Hold a worm in mesh with its wheel on a telescope drive, 600 times a year. From the middle of the worm's axis, its two 26 x 10 x 8 mm ball bearings lie from -45 to -37 mm and from 41 to 49 mm, and the thread between them is 22.5 mm across. The wheel is 152.8 mm over its teeth and 10 mm wide, centred 85.15 mm to one side. A flat plate 26 mm below the axis has M4 threads at ±27 mm along it, 11.5 mm away from the wheel's side. A 3 mm motor plate closes the end at 49 mm, with four M4 screws 12 mm either side of the axis, 19 mm below and 12 mm above it. The drive slips at 22 Nm on the wheel. The mesh is set by sliding the unit up to the wheel.

Alignment of the two bearings matters most, so both seats are one 25.99 mm bore, cut from the motor end in a single set-up. It stops at -45.1 mm, leaving a lip that holds the far bearing; the motor plate shuts in the near one.

The shape is a U, milled from 6061 flat bar: a 10.5 mm floor and two 12 mm posts, 34 mm wide. The posts start at ±37 mm, where their corners clear the wheel's teeth by about 1 mm. Posts of this width couldn't stand much closer.

The slipping torque limits the worm's thrust to 22 / 0.075 = 293 N. Acting 26 mm above the plate, it loads the two floor screws, 54 mm apart, with about 140 N. The teeth, at a pressure angle of 20°, also push the worm away from the wheel with 293 x tan 20° = 107 N. That tips the bracket about its long edge, only 5.5 mm from the screws, and adds 107 x 26 / 5.5 / 2 = 250 N to each, so the worse one carries about 390 N. A well tightened M4 screw clamps with over 2000 N, so the bracket stays down. The floor screws' holes are 4.5 mm, and that play sets the mesh. The lower motor plate threads end in the floor, and the upper ones go through the post.

CAD program (CadQuery, mm):

```python
"""Worm bracket."""

import cadquery as cq

PITCH = {3: 0.5, 4: 0.7, 5: 0.8, 6: 1, 8: 1.25, 10: 1.5, 12: 1.75}
CLEAR = {3: 3.4, 4: 4.5, 5: 5.5, 6: 6.6, 8: 9}
PLATE_T = 6
WHEEL_Z = 32
POST_IN, POST_OUT, POST_W, BRACKET_FLOOR = 37, 49, 34, 10.5

BRACKET_SCREWS = [(-11.5, z) for z in (-27, 27)]
MOTOR_PLATE_SCREWS = [(x, y) for y in (-19, 12) for x in (-12, 12)]


def tapped(d, depth):
    """A blind thread down from the origin; its core is drilled three pitches deeper."""
    core, deep = d - PITCH[d], depth + 3 * PITCH[d]
    return (
        cq.Workplane("XZ")
        .polyline([
            (0, 0.5),
            (d / 2, 0.5),
            (d / 2, -depth),
            (core / 2, -depth),
            (core / 2, -deep),
            (0, -deep - 0.3 * core),
        ])
        .close()
        .revolve(360, (0, 0, 0), (0, 1, 0))
    )


WORM_SEAT, WORM_SEAT_DEPTH = 25.99, POST_OUT + POST_IN + 8.1

low, top = PLATE_T - WHEEL_Z, POST_W / 2
floor = low + BRACKET_FLOOR

# U-shaped body: a floor with a post at each end
bracket = (
    cq.Workplane("YZ")
    .polyline([
        (low, -POST_OUT),
        (top, -POST_OUT),
        (top, -POST_IN),
        (floor, -POST_IN),
        (floor, POST_IN),
        (top, POST_IN),
        (top, POST_OUT),
        (low, POST_OUT),
    ])
    .close()
    .extrude(POST_W / 2, both=True)
)

bracket = bracket.cut(cq.Workplane("XY").circle(22 / 2).extrude(POST_OUT + 1, both=True))

gear_side = cq.Workplane("XY", origin=(0, 0, POST_OUT))
# M7 for two 6000 bearings, which the motor plate shuts in
bracket = bracket.cut(gear_side.circle(WORM_SEAT / 2).extrude(-WORM_SEAT_DEPTH))

bracket = bracket.cut(
    cq.Workplane("XZ", origin=(0, floor, 0))
    .pushPoints(BRACKET_SCREWS)
    .circle(CLEAR[4] / 2)
    .extrude(BRACKET_FLOOR + 1)
)

for x, y in MOTOR_PLATE_SCREWS[:2]:
    bracket = bracket.cut(tapped(4, 9).translate((x, y, POST_OUT)))

bracket = bracket.cut(
    cq.Workplane("XY", origin=(0, 0, POST_OUT))
    .pushPoints(MOTOR_PLATE_SCREWS[2:])
    .circle(4 / 2)
    .extrude(-(POST_OUT - POST_IN) - 1)
)

result = bracket
```
